Over the pipework of a firefighting robot lies a hood, and this part is its roof and rear face; 120 a year. The datum is the hull's top face, on the centreline, under the water monitor's upright pan axis. A steel arm 75 mm above the hull sweeps behind that axis at up to 135 mm radius, 30° to each side. At the rear a hose coupling 120 mm across passes with its axis 13 mm below the datum. Two 8 mm knob stems pass at ±80 mm, 23 mm up. M4 nuts in the hull lie 276 mm back at ±78 mm. The roof also holds a 22 mm emergency stop, and the rear face a 16 mm main switch, away from the nozzle. Hood side sheets join it by welding, and it gets wet and hot.

Roof, rear face and feet follow one another, so a single sheet with two bend lines makes all three and leaves no seam above the switches. It is 1.9 mm 5052, cut flat with all its openings, bent, welded to the sides and powder coated.

The roof lies 78 mm above the hull, with a large opening for the monitor and its arm. At 30° of pan the arm's corner comes about 83 mm off the centreline; the opening is 88 mm there. Its corners are rounded.

The rear face stands 262 mm behind the pan axis. An arch 132 mm wide, with its top 66 mm above the inlet's axis, leaves 6 mm round the coupling. Holes of 10 mm let the knob stems slide.

Two feet turn back onto the hull's nuts, where a screwdriver reaches them from above while the knobs are off. The stop button gets a standard 22.3 mm hole in the rear part of the roof. Four holes behind the opening take clinch nuts for a trim plate.

The part in build123d (millimetres):

```python
"""Hood top. x runs aft and z up; the datum, on the hull's top under the pan axis, lies at (-12, 0, 233)."""

import math
from build123d import *

T2 = 1.9
T10 = 9.53
CLEAR = {3: 3.4, 4: 4.5, 5: 5.5, 6: 6.6, 8: 9, 10: 11}
CLINCH = {4: (5.4, 7.9), 5: (6.4, 8.7)}  # shank and body of a self-clinching nut
SIDES = (-1, 1)
HULL_X = 297
HULL_TOP = 233
NOTCH_Y = 66
HOOD_Z = 311
HOOD_Y = 135
HOOD_CREASE = -100
SHOULDER_END = 175
HOOD_REAR = 250
HOOD_NECK = 97
TROUGH_Y = 122
TROUGH_END = 132
HOOD_FEET = (264, 78)
TRIM_SCREWS = [(x, s * 85) for s in SIDES for x in (162, 232)]
STOP_AT = (162, -47)
SWITCH_AT = (72, 291)  # in the hood's rear panel, above the right release knob
WATER_Z = 220
KNOB_AT = (80, 36)
UP = (0, 0, 1)
FROM_TOP = (Align.CENTER, Align.CENTER, Align.MAX)


def at(origin, z=UP, x=None):
    """A place with its z along that way."""
    return Location(Plane(origin=origin, x_dir=x, z_dir=z))


def outline(corners, plane=Plane.XY):
    """A sketch through corners (u, v). A third figure rounds the corner or, if negative, chamfers it; (u, v, "arc", r) is reached on an arc."""
    path, rounds = [], []
    for k, (u, v, *more) in enumerate(corners):
        here = Vector(u, v)
        if len(more) == 1 and more[0] < 0:
            path += [(here - (Vector(n[:2]) - here).normalized() * more[0], None) for n in (corners[k - 1], corners[(k + 1) % len(corners)])]
        else:
            path.append((here, more[1] if len(more) == 2 else None))
            rounds += [(here, more[0])] if len(more) == 1 else []
    with BuildSketch() as sketch:
        with BuildLine():
            for (a, _), (b, arc) in zip(path[-1:] + path, path):
                RadiusArc(a, b, arc) if arc else Line(a, b)
        make_face()
        for here, radius in rounds:
            fillet(sketch.vertices().sort_by_distance(here)[0], radius)
    face = sketch.sketch.face()
    return plane * (face if face.normal_at().Z > 0 else -face)


def both_sides(half):
    """The corners of an outline that is symmetric in its first figure."""
    return [*half, *((-c[0], *c[1:]) for c in reversed(half))]


def holes(d, places, depth=T10):
    """Holes that go in from each place, against its z."""
    with Locations(*places):
        Cylinder(d / 2, depth, align=FROM_TOP, mode=Mode.SUBTRACT)


def sheet(thickness, radius, outward, base, *flanges):
    """Bent sheet from the corners of one of its surfaces, which looks outward. A flange is (the number of the facet that it hangs on, its corners); its first two corners lie on the bend."""

    def facet(corners):
        points = [Vector(c[:3]) for c in corners]
        normal = sum((a.cross(b) for a, b in zip(points, points[1:] + points[:1])), Vector()).normalized()
        plane = Plane(points[0], points[1] - points[0], normal)
        return outline([((q := plane.to_local_coords(p)).X, q.Y, *c[3:]) for p, c in zip(points, corners)], plane), normal

    def strip(a, b, across):
        return Face(Wire.make_polygon([a, b, b + across, a + across]))

    face, normal = facet(base)
    faces, normals, bends = [face], [normal if normal.dot(Vector(outward)) > 0 else -normal], []
    for parent, corners in flanges:
        face, normal = facet(corners)
        a, b, out = Vector(corners[0][:3]), Vector(corners[1][:3]), normals[parent]
        along = (b - a).normalized()
        onward, back = normal.cross(along), out.cross(along)
        back = back if faces[parent].is_inside((a + b) / 2 + back) else -back
        angle, convex = (-back).get_angle(onward), onward.dot(out) < 0
        reach = radius + thickness * convex
        setback = reach * math.tan(math.radians(angle / 2))
        faces[parent] = faces[parent].cut(strip(a - along - back, b + along - back, back * (setback + 1))).faces()[0]
        faces.append(face.cut(strip(a - along - onward, b + along - onward, onward * (setback + 1))).faces()[0])
        hinge = Axis(a + back * setback + out * (-reach if convex else reach), onward.cross(back))
        bends.append(Solid.revolve(strip(a + back * setback, b + back * setback, -out * thickness), angle, hinge))
        normals.append(out.rotate(Axis((0, 0, 0), hinge.direction), angle))
    add([*(Solid.extrude(f, -n * thickness) for f, n in zip(faces, normals)), *bends])


def on_end(points, end, x=HULL_X):
    return [at((end * x, y, z), (end, 0, 0), UP) for y, z in points]


def on_top(points, z, sides=(1,)):
    return [Pos(x, s * y, z) for s in sides for x, y in points]


with BuildPart() as hood:
    half = [(HOOD_Y, HOOD_CREASE), (HOOD_Y, SHOULDER_END), (HOOD_NECK, SHOULDER_END, 2), (HOOD_NECK, HOOD_REAR)]
    trough = both_sides([(TROUGH_Y, HOOD_CREASE, 6), (TROUGH_Y, -60, 20), (88, 10, 20), (88, 105, 20), (45, TROUGH_END, 20)])
    top = [(x, y, HOOD_Z, *r) for y, x, *r in both_sides(half) + trough[::-1]]
    panel = both_sides([(HOOD_NECK, HOOD_Z), (HOOD_NECK, HULL_TOP + T2), (NOTCH_Y, HULL_TOP + T2), (NOTCH_Y, WATER_Z + NOTCH_Y, 34)])
    foot = [(HOOD_REAR, NOTCH_Y), (HOOD_REAR, HOOD_NECK), (HOOD_FEET[0] + 8, HOOD_NECK, 4), (HOOD_FEET[0] + 8, NOTCH_Y, 4)]
    feet = [(1, [(x, s * y, HULL_TOP + T2, *r) for x, y, *r in foot]) for s in SIDES]
    sheet(T2, 2, UP, top, (0, [(HOOD_REAR, y, z, *r) for y, z, *r in panel[-1:] + panel[:-1]]), *feet)
    holes(CLEAR[4], on_top([HOOD_FEET], HULL_TOP + T2, SIDES))
    holes(CLINCH[4][0], on_top(TRIM_SCREWS, HOOD_Z))
    holes(22.3, on_top([STOP_AT], HOOD_Z))  # IEC 60947-5-1 button hole
    holes(10, on_end([(s * KNOB_AT[0], WATER_Z + KNOB_AT[1]) for s in SIDES], 1, HOOD_REAR), T2)  # for the release knobs
    holes(16.2, on_end([SWITCH_AT], 1, HOOD_REAR), T2)

result = hood.part
```
